One driven wheel of a 10 t rail cart needs an axle that also carries the reducer; 50 a year. Measured outward from the cart's middle, it mates with a keyed clamping bush, bore 55, from 16.5 to 80; the reducer's hollow shaft, bore 60, from 100 to 340; a bearing, bore 65, from 433 to 464; the wheel's hub, bore 70, from 505 to 605; a pressed sleeve, bore 68, from 605 to 719; and a bearing, bore 65, from 719 to 750. Lip seals run on 60 inboard of the first bearing and on 80 between it and the wheel. The keys are 16, 18 and 20 wide. The rail loads the wheel with 41.5 kN at 550. The torque peaks at 1540 N m, when reducer and reaction press on the axle with 4.7 kN at 220. The lathe takes 1000 between centres.

Everything has to slide on from one end or the other, so the diameters fall away on both sides of one collar. The collar is 80, from 464 to 505: it stops the inner bearing and the wheel, and the seal runs on it.

Between the bearings the wheel bends the axle with 41.5 x 101.5 x 184.5 / 286 = 2.7 kN m, or 81 MPa at 70 before the keyway. The reducer presses on the free end: 4.7 kN x 206 mm is 0.97 kN m at the end of the 60 shank, or 46 MPa, and it brings the wheel's seat to 101 MPa. C45 bar, turned, milled and ground, takes both, but not with sharp corners: at the sharp foot of a shoulder a turning axle starts to crack. Where the wheel meets the collar, at 505, the two loads together still bend it with 2.4 kN m, or 71 MPa before the notch. So the foot of every shoulder has a radius of 0.8. With it the notch raises the 71 MPa about 2.2 times, to 156, and C45 of this size endures some 200. The 1 mm chamfers in the bores of bush, wheel and bearing clear it.

At the peak the reducer's key presses with 51 kN on 3.4 x 182 mm, or 83 MPa. Shank and coupling seat are 0.04 under size, so reducer and bush slide on by hand. Grooves of 62 diameter take a circlip beside each bearing. The whole is 754 long and fits the lathe.

The model, in CadQuery:

```python
"""Half axle. Of the left driven wheel; it carries the reducer."""

import cadquery as cq

RAIL_HEAD = 40
RAIL_X = 550
THICK = 20
INNER_X = 483
OUTER_X = 706
WHEEL_W = 100
FLANGE_T = 20
FLANGE_PLAY = 5
WHEEL_X = RAIL_X - RAIL_HEAD / 2 - FLANGE_PLAY - FLANGE_T  # back of the flange
HUB_SEAT_D, SHANK_D, JOURNAL_D, SPACER_SEAT_D, WHEEL_SEAT_D, COLLAR_D = 55, 60, 65, 68, 70, 80
SLIP, BEARING_FIT, SPACER_FIT, WHEEL_FIT, LEAD_IN = 0.04, 0.012, 0.05, 0.06, 1  # a slip fit's play; k6, r6 and s6 oversize; chamfer
ROOT_R = 0.8  # at the foot of every shoulder; the chamfers in the bores clear it
BEARING_W = 31
BEARING_FLOAT = 2
GROOVE_D = 62
GROOVE_W = 2.65
GROOVE_EDGE = 7
WHEEL_KEY = dict(b=20, h=12, length=80, shaft=7.5, hub=4.9)  # DIN 6885 A
SHANK_KEY = dict(b=18, h=11, length=200, shaft=7, hub=4.4)
HUB_KEY = dict(b=16, h=10, length=63, shaft=6, hub=4.3)
WHEEL_KEY_X, SHANK_KEY_X, HUB_KEY_X = WHEEL_X + WHEEL_W / 2, 220, 42
HUB_END = 80
AXLE_START = 3  # from a coupling's flange to its axle's end
FLANGE_X = 0  # from the cart's middle to the coupling's flange
SPIGOT_L = 19
COVER_SPIGOT = 12
BEARING_Z = COVER_SPIGOT - SPIGOT_L
SHIM_T = 4  # under each inner housing; 0 to 8 in steps of 2, to suit the beam as welded
INNER_FACE, OUTER_FACE = INNER_X - THICK - SHIM_T, OUTER_X + THICK
INNER_SHOULDER = INNER_FACE - BEARING_Z - BEARING_FLOAT
OUTER_SHOULDER = OUTER_FACE + BEARING_Z
AXLE_END = OUTER_SHOULDER + BEARING_W + GROOVE_EDGE  # the driven axle is a half axle, a spacer coupling and a short axle, as the lathe takes 1000
JOURNAL_START = INNER_SHOULDER - BEARING_W - GROOVE_EDGE
GROOVES = (INNER_SHOULDER - BEARING_W - GROOVE_W, OUTER_SHOULDER + BEARING_W)


def shaft_keyway(key, d, z):
    """A closed keyway on the +x side of a shaft along z."""
    return (
        cq.Workplane("YZ")
        .workplane(offset=d / 2 - key["shaft"])
        .center(0, z)
        .slot2D(key["length"], key["b"], 90)
        .extrude(key["h"])
    )


def axle_steps():
    """Diameter, start and end of each step, from the cart's middle outward."""
    hub_end = WHEEL_X + WHEEL_W
    return [
        (HUB_SEAT_D - SLIP, FLANGE_X + AXLE_START, FLANGE_X + HUB_END),
        (SHANK_D - SLIP, FLANGE_X + HUB_END, JOURNAL_START),
        (JOURNAL_D + BEARING_FIT, JOURNAL_START, INNER_SHOULDER),
        (COLLAR_D, INNER_SHOULDER, WHEEL_X),
        (WHEEL_SEAT_D + WHEEL_FIT, WHEEL_X, hub_end - 2),
        (SPACER_SEAT_D + SPACER_FIT, hub_end - 2, OUTER_SHOULDER - 2),
        (JOURNAL_D + BEARING_FIT, OUTER_SHOULDER - 2, AXLE_END),
    ]


def axle_keyways():
    """Key, seat diameter and middle of each keyway."""
    return [
        (HUB_KEY, HUB_SEAT_D, FLANGE_X + HUB_KEY_X),
        (SHANK_KEY, SHANK_D, SHANK_KEY_X),
        (WHEEL_KEY, WHEEL_SEAT_D, WHEEL_KEY_X),
    ]


def axle_shaft():
    """Each step is led in on the side that its part comes from, and each shoulder's foot is rounded. Outside the wheel the steps are low, so a lead-in runs down to the next foot."""
    corners, feet = [], []
    for d, start, end in axle_steps():
        r = d / 2
        if start < WHEEL_X:
            corners += [(r - LEAD_IN, start), (r, start + LEAD_IN), (r, end)]
            if end < WHEEL_X:
                feet.append((r, end))
        else:
            corners += [(r, start), (r, end - LEAD_IN)]
            feet.append((r, start))

    def is_foot(edge):
        return edge.geomType() == "CIRCLE" and any(
            abs(edge.radius() - r) < 1e-3 and abs(edge.Center().z - z) < 1e-3 for r, z in feet
        )

    shaft = (
        cq.Workplane("XZ")
        .polyline([(0, corners[0][1]), *corners, (r - LEAD_IN, AXLE_END), (0, AXLE_END)])
        .close()
        .revolve(360, (0, 0, 0), (0, 1, 0))
        .edges()
        .filter(is_foot)
        .fillet(ROOT_R)
    )
    for z in GROOVES:
        ring = cq.Workplane("XY", origin=(0, 0, z)).circle(WHEEL_SEAT_D / 2).circle(GROOVE_D / 2).extrude(GROOVE_W)
        shaft = shaft.cut(ring)
    for keyway in axle_keyways():
        shaft = shaft.cut(shaft_keyway(*keyway))
    return shaft


result = axle_shaft()
```
